Four uprights stiffen the sheet-metal case of a benchtop instrument, one near each corner. A single design should serve all four places.

- Datum: the centre of the foot, on top of a base plate 10 mm thick, which has a 9 mm hole there.
- A side wall of 2 mm steel stands upright, 15 mm inboard of the axis, and bears on the upright.
- At the two front places, a crossbar ends on the wall's other side, 416 mm above the foot. Its end has an M8 thread, and its screw comes from outboard, through upright and wall.
- At the two rear places, M5 screws come through the wall from inboard, 300 and 500 mm up. Their nuts can't be reached once the wall stands.
- Load: 100 N sideways at the crossbar's height.
- A curved cover leaves 560 mm of height at the front.
- 1,200 a year; dry, indoors.

The rear screws need nuts that nobody can hold, which suggests a slotted profile: slot nuts slide in from the top and wait at their heights. They must be the kind with a spring that grips the slot, since plain ones would drop to the foot. A 30 x 30 mm aluminium section with 8 mm slots puts its face exactly 15 mm from the axis, against the wall.

I saw it to 530 mm, past the upper nuts and below the cover. The section's core hole of 6.8 mm is already the tapping size for M8, so the foot needs only a thread, 20 mm deep. A sideways 100 N at 416 mm, tipping over the edge 15 mm away, pulls that screw with 100 x 416 / 15 = 2.8 kN, which an M8 carries easily.

One 9 mm cross hole, 416 mm up, passes the crossbar's screw. The rear posts have it too and don't use it; that costs less than stocking two kinds.

The part in FreeCAD (millimetres):

```python
"""Post."""

import FreeCAD as App
import Part
from FreeCAD import Vector

BASE_Z = (60, 70)
FLOOR = BASE_Z[1]
PROFILE, PROFILE_SLOT, PROFILE_CORE = 30, 8, 6.8  # slotted profile 30 x 30, slot 8, core for M8
BAR_Z = 486
POST_TOP = 600
CLEARANCE = {2: 2.4, 2.5: 2.9, 2.9: 3.4, 3: 3.4, 4: 4.5, 5: 5.5, 6: 6.6, 8: 9}


def profile_corners():
    """The slotted section, a quarter at a time."""
    half, lip = PROFILE / 2, PROFILE_SLOT / 2
    slot = [(half, -lip), (half - 2.5, -lip), (half - 2.5, -8), (10, -8), (6, -lip)]
    quarter = slot + [(u, -v) for u, v in slot[::-1]] + [(half, half - 1), (half - 1, half)]
    return [[(u, v), (-v, u), (-u, -v), (v, -u)][k] for k in range(4) for u, v in quarter]


def make_post():
    length = POST_TOP - FLOOR
    points = [Vector(x, y, 0) for x, y in profile_corners()]
    section = Part.Face(Part.makePolygon(points + points[:1]))
    post = section.extrude(Vector(0, 0, length))
    post = post.cut(Part.makeCylinder(PROFILE_CORE / 2, length))
    post = post.cut(Part.makeCylinder(8 / 2, 20))  # M8
    post = post.cut(Part.makeCylinder(CLEARANCE[8] / 2, PROFILE, Vector(-PROFILE / 2, 0, BAR_Z - FLOOR), Vector(1, 0, 0)))
    return post


result = make_post()
Part.show(result)
```
